- Holds a 14 g board camera and tilts with it, 45 degrees each way, in the dry nose of an ROV.
- Datum: the tilt axis, at the middle between two fixed arms 32 mm apart.
- Camera board: 26 x 26 mm, its rear face 5.5 mm behind the axis. Four M2 screws on a 21 mm square, with spacers 4 mm across and 3 mm long.
- On one side a gear wheel's hub is held by two 2 mm tapping screws, 3 mm above and below the axis. On the other, a pivot is held by an M3 screw on the axis.
- The camera's lead leaves rearward, 4 mm from the centre toward the pivot, in a grommet for an 8 mm hole and 1.5 mm sheet.
- A servo stands 19 mm behind the axis.
- Torque through the wheel: 0.32 N m at most.
- 50 a year.

The grommet sets the sheet at 1.5 mm, and a small U of laser-cut 5052 links both pivots to the camera's back.

It is 31 mm wide outside, which leaves 0.5 mm to each fixed arm. Inside it is 28 mm, 1 mm more than the board needs on each side. The back's inner face lies 8.5 mm behind the axis, where the spacers end. They just reach the start of the bends' inner radius, and they lift the board's edges clear of it.

The back is 26 mm high. Its corners sweep a radius of √(10² + 13²) = 16.4 mm and pass in front of the servo. The sides taper to the front with rounded corners.

The wheel's two screws sit 6 mm apart, so the full torque puts 0.32 / 0.006 = 53 N on each. In 1.5 mm sheet that is 18 MPa under a 2 mm screw. The camera's holes are drilled after bending, because they lie close to the bends.

CAD program (build123d, mm):

```python
"""Camera cradle. x runs along the tilt axis toward the gear wheel, y up and z forward."""

import math
from build123d import *

SHEET = 1.5
CRADLE_W, CRADLE_H, CRADLE_BACK, CRADLE_NOSE, CRADLE_LEAD = 31, 26, 10, 8, (-4, 0, 8)
CAMERA_HOLES = 21
WHEEL_SCREWS = 6
TAPPING_PILOT = 1.6


def sin(degrees):
    return math.sin(math.radians(degrees))


def cos(degrees):
    return math.cos(math.radians(degrees))


def polar(r, angle):
    return r * cos(angle), r * sin(angle)


def grid(size):
    return [(i * size[0] / 2, j * size[1] / 2) for i in (-1, 1) for j in (-1, 1)]


def radial(angle, r, z):
    """A place at radius r and height z whose own z points outward."""
    return Location(Plane((*polar(r, angle), z), x_dir=(0, 0, 1), z_dir=(*polar(1, angle), 0)))


def outline(*corners, plane=Plane.XY):
    """A closed outline. A third number at a corner chamfers it, or rounds it if negative."""
    with BuildSketch(plane) as sketch:
        Polygon(*[corner[:2] for corner in corners], align=None)
        for x, y, size in (corner for corner in corners if len(corner) == 3):
            vertex = sketch.vertices().sort_by_distance((x, y, 0))[0]
            if size > 0:
                chamfer(vertex, size)
            else:
                fillet(vertex, -size)
    return sketch.sketch


def mirrored(*corners):
    """Corners of the right half, followed by those of the left."""
    return [*corners, *[(-corner[0], *corner[1:]) for corner in reversed(corners)]]


def bent_section(corners, thickness, plane):
    """A bent sheet seen along its bends, from the corners of its outside; every bend turns left, on a radius of one thickness."""
    path = [Vector(*corner) for corner in corners]
    lefts = [Vector(0, 0, 1).cross((b - a).normalized()) for a, b in zip(path, path[1:])]
    mitres = [(a + b) / (1 + a.dot(b)) for a, b in zip(lefts[:1] + lefts, lefts + lefts[-1:])]
    inside = [p + m * thickness for p, m in zip(path, mitres)]
    rounded = lambda line, r: [(p.X, p.Y, -r) if 0 < k < len(line) - 1 else (p.X, p.Y) for k, p in enumerate(line)]
    return outline(*rounded(path, 2 * thickness), *rounded(inside[::-1], thickness), plane=plane)


CRADLE_CORNERS = [(-CRADLE_W / 2, CRADLE_NOSE), (-CRADLE_W / 2, -CRADLE_BACK), (CRADLE_W / 2, -CRADLE_BACK), (CRADLE_W / 2, CRADLE_NOSE)]
WHEEL_PAIR = [s * WHEEL_SCREWS / 2 for s in (-1, 1)]

with BuildPart() as cradle:
    extrude(bent_section(CRADLE_CORNERS, SHEET, Plane.XZ), CRADLE_H / 2, both=True)
    extrude(outline(*mirrored((CRADLE_H / 2, -CRADLE_BACK), (CRADLE_H / 2, -2), (CRADLE_NOSE, CRADLE_NOSE, -4)), plane=Plane.YZ), CRADLE_W, both=True, mode=Mode.INTERSECT)
    with Locations(*grid((CAMERA_HOLES, CAMERA_HOLES))):
        Hole(2.2 / 2)
    with Locations(CRADLE_LEAD[:2]):
        Hole(CRADLE_LEAD[2] / 2)
    with Locations(*[Pos(0, y) * radial(0, CRADLE_W / 2, 0) for y in WHEEL_PAIR]):
        Hole(TAPPING_PILOT / 2, 2 * SHEET)
    with Locations(radial(180, CRADLE_W / 2, 0)):
        Hole(3.2 / 2, 2 * SHEET)

result = cradle.part
```
